Fine dust from a bed of drying granules would slowly clog the sintered metal disc at each end of a gas cartridge. Put a soft pre-filter in front of it.

The place for it is inside the tip of a brass stud. Measured from the tip, there is a lip with a 6.5 mm opening to 0.5 mm depth, then a groove 7.5 mm across to 2.2 mm depth, where the 6.35 mm disc begins. The filter must stay put by itself, leave no path round its rim, and pass 2 L/min of air, nitrogen or helium at 5 to 50 °C. A technician pushes it in past the lip with tweezers and renews it at each refill. Production takes 4,000 a year, and refills need more.

Polyester felt is porous, folds through the 6.5 mm opening and springs back. It is cheap enough to throw away at each refill. A plain disc blanked on a steel-rule die is all that the groove needs, and it has no wrong way round.

The disc is 7.5 mm across, the full width of the groove, so the lip overlaps its rim by 0.5 mm all round. The groove is 1.7 mm long and the felt 2 mm thick. The rim is therefore squeezed 15%, which holds the pad and closes the path round its edge. The middle is left free to pass gas. How much pressure the felt costs at 2 L/min has to be tested.

The part in CadQuery (millimetres):

```python
"""Dust pad."""

import cadquery as cq

PAD_D = 7.5
PAD_T = 2

result = cq.Workplane("XY").circle(PAD_D / 2).extrude(PAD_T)
```
